An exoskeleton's ankle has a lever made of two mirrored cheeks. A screw drive swings it; it pushes the foot through a spring unit. This is the cheek at +Z. Datum: ankle axis, the spring arm along −Y, in mm.

- Bearing 12 × 24 × 6, from Z 9.5 to 15.5.
- Drive nut's pin in an 8 mm bush at (32.7, 40.4), 490 N. The drive's nose comes within 30 mm of it.
- Spring unit against Z 12.5: M4 screws at (±14, −55.5), 4 mm dowel at (−5.4, −57), 445 N sideways.
- A fixed padded bar, 14 mm across, 32 mm from the axis, ends the travel at −30° and +12° from X, with 750 N.
- A 6 mm pin at (0, −24) points outward.
- Sensor scale 24 × 6 × 1 at (0, −42), flush outside.
- The next link's face is at Z 17.
- 4 a year.

Everything lies in one plane except the bearing, so the cheek is a 4 mm plate with a boss, milled from 7075-T6. Its outer face at Z 16.5 leaves 0.5 mm to the next link.

The boss is 30 mm across and stands 3 mm inward. That gives the bearing its full 6 mm seat and a 1 mm shoulder outside it.

The arm is lightly loaded. Just above the limit pin's hole, at Y −19, the notch for the padded bar leaves it 40.5 mm wide, and 445 N × 38 mm = 16.9 N m gives 15.5 MPa.

Two horns end the travel. Between them runs an arc-shaped notch, 14.4 mm wide, whose round ends close about the padded bar, so that the pad is pressed over an area and not on a line. One horn runs on into the crank, which ends 9 mm round its pin and stays well clear of the drive's nose.

The hollow corners of the outline have a radius of 2.1 mm, so a 4 mm cutter runs round them. The screws are countersunk, because the next link sweeps just past. The scale lies in a 1 mm pocket.

The model, in build123d:

```python
"""Right ankle lever."""

import math
from collections import namedtuple
from build123d import *

CLEAR = {3: 3.4, 4: 4.5, 5: 5.5, 6: 6.6}
SINK_D = 9.2
LEAD_IN, POCKET_R = 0.3, 1.6
PRESS = 0.02  # how much smaller the seat of a bearing or dowel is
LEVER_IN, LEVER_T = 12.5, 4
LEVER_OUT = LEVER_IN + LEVER_T
SHOULDER_T = 1
HUB_R = 17
Bearing = namedtuple("Bearing", "d width ring shield shoulder boss top")
BEARING = Bearing(24, 6, 15.8, 20.2, shoulder=21, boss=30, top=31)  # 6901, static rating 1.46 kN
LEVER_BEARING = LEVER_OUT - SHOULDER_T - BEARING.width
BUSH_D = 8
CRANK = 52
CRANK_END_R = 9
LEVER_DISC_R, ARM_HALF, ARM_END_R, LEVER_ROOT = 27, 17.5, 5.5, 2.1
BASE_SCREWS = [(-14, -55.5), (14, -55.5)]
ROLLER_PIN = 4
ROLLER_X = 5.4
ROLLERS = [(-ROLLER_X, -57), (ROLLER_X, -57)]
LIMIT_R = 24
LIMIT_PIN = 6
SENSOR_Y, SCALE, SCALE_POCKET = -42, (24, 6, 1), (27, 6.4)  # magnetic scale on the lever
BUFFER_D = 14
HORN_OUT, HORN_R, HORN_BACK, NOTCH_PLAY = 2.5, 6, 3.2, 0.4  # the horns that close on it
ANKLE_STRUT_SCREWS, ANKLE_DOWELS, ANKLE_STRAP_Y = [55, 115], [62.5, 107.5], 85
Joint = namedtuple("Joint", "name tilt hand lag arm swing stop stop_r holder box bridge ties taps dowels bearing plate window preload wire give")
ANKLE = Joint("ankle", tilt=35, hand=1, lag=16, arm=0, swing=(-22, 20), stop=80, stop_r=32, holder=140, box=(7, 80), bridge=(30, 52, -52), bearing=BEARING,
              ties=[(-13, 103)], taps=[*((5, (0, y)) for y in ANKLE_STRUT_SCREWS), (4, (0, ANKLE_STRAP_Y))], dowels=ANKLE_DOWELS, preload=2, wire=2.8, give=10, window=[],
              plate=[(0, 0, HUB_R), (27, 21, -15), (36, 57, 9), (35, 88, 11), (0, 114, 9), (-13, 103, 7), (-28, 15, 7)])
UP = (Align.CENTER, Align.CENTER, Align.MIN)


def polar(radius, angle):
    return Vector(radius, 0).rotate(Axis.Z, angle)


def square_to_drive(joint):
    """The direction from the axle square to the drive."""
    return joint.tilt + 90 * joint.hand


def crank_angle(joint):
    return square_to_drive(joint) + joint.hand * joint.lag


def on_arm(joint, angle):
    """A direction on the motor link, as the lever has it."""
    return angle - joint.arm - 90


def round_circles(circles):
    """The face inside a line that runs anticlockwise round circles (x, y, radius)."""
    runs = []
    for (xa, ya, ra), (xb, yb, rb) in zip(circles, circles[1:] + circles[:1]):
        out = math.degrees(math.atan2(yb - ya, xb - xa) - math.acos((ra - rb) / math.hypot(xb - xa, yb - ya)))
        runs.append((Vector(xa, ya) + polar(ra, out), Vector(xb, yb) + polar(rb, out)))
    edges = []
    for (a, b), (c, _) in zip(runs, runs[1:] + runs[:1]):
        edges += [Edge.make_line(a, b), Edge.make_tangent_arc(b, b - a, c)]
    return Face(Wire(edges))


def hollow_corners(sketch):
    """The corners of a sketch that a cutter leaves round."""
    face, probe = sketch.face(), Face(Wire.make_circle(0.2))
    return sketch.vertices().filter_by(lambda v: sum(f.area for f in (face & probe.moved(Pos(v))).faces()) > 0.52 * probe.area)


def through(diameter):
    Cylinder(diameter / 2, 400, mode=Mode.SUBTRACT)


def reamed(diameter):
    """A through hole with a lead-in at the place where it starts."""
    CounterSinkHole(diameter / 2, diameter / 2 + LEAD_IN, counter_sink_angle=90)


def countersunk():
    CounterSinkHole(CLEAR[4] / 2, SINK_D / 2, counter_sink_angle=90)


def horn_tips(joint, first, last, diameter):
    """The circles that end two horns, which meet a bar of that diameter at the angles first and last."""
    back = math.degrees((diameter / 2 + HORN_BACK) / joint.stop_r)
    return [(tip.X, tip.Y, HORN_R) for tip in (polar(joint.stop_r + HORN_OUT, angle) for angle in (first - back, last + back))]


def stop_notch(joint, first, last, diameter):
    """The bar's way between the horns. Each end is a seat that closes round the bar."""
    play = math.degrees(NOTCH_PLAY / 2 / joint.stop_r)
    SlotArc(Edge.make_circle(joint.stop_r, start_angle=first + play, end_angle=last - play), diameter + NOTCH_PLAY, mode=Mode.SUBTRACT)


def crank_pin(joint):
    return polar(CRANK, on_arm(joint, crank_angle(joint)))


joint = ANKLE

pin, notch = crank_pin(joint), [on_arm(joint, joint.stop) - end for end in reversed(joint.swing)]
hub, crank, (first, last) = (0, 0, HUB_R), (pin.X, pin.Y, CRANK_END_R), horn_tips(joint, *notch, BUFFER_D)
with BuildPart() as cheek:
    with BuildSketch(Plane.XY.offset(LEVER_IN)) as side:
        Circle(LEVER_DISC_R)
        add(round_circles([hub, last, crank] if joint.hand > 0 else [hub, crank, first]))
        add(round_circles([hub, first, last]))
        add(round_circles([(0, 0, ARM_HALF), *((x, y, ARM_END_R) for x, y in BASE_SCREWS), *([first] if joint is ANKLE else [])]))
        stop_notch(joint, *notch, BUFFER_D)
        fillet(hollow_corners(side), LEVER_ROOT)
    extrude(amount=LEVER_T)
    with Locations((0, 0, LEVER_BEARING)):
        Cylinder(BEARING.boss / 2, LEVER_OUT - LEVER_BEARING, align=UP)
    with Locations(Pos(Z=LEVER_BEARING) * Rot(X=180)):
        CounterSinkHole((BEARING.d - PRESS) / 2, (BEARING.d - PRESS) / 2 + LEAD_IN, BEARING.width, 90)
    through(BEARING.shoulder)
    with Locations(Pos(pin) * Pos(Z=LEVER_IN) * Rot(X=180)):
        reamed(BUSH_D)
    with Locations((0, -LIMIT_R)):
        through(LIMIT_PIN - PRESS)
    with Locations(ROLLERS[0]):
        through(ROLLER_PIN)
    with Locations(*[(x, y, LEVER_OUT) for x, y in BASE_SCREWS]):
        countersunk()
    with BuildSketch(Plane.XY.offset(LEVER_OUT)), Locations((0, SENSOR_Y)):
        RectangleRounded(*SCALE_POCKET, POCKET_R)
    extrude(amount=-SCALE[2], mode=Mode.SUBTRACT)

result = cheek.part
```
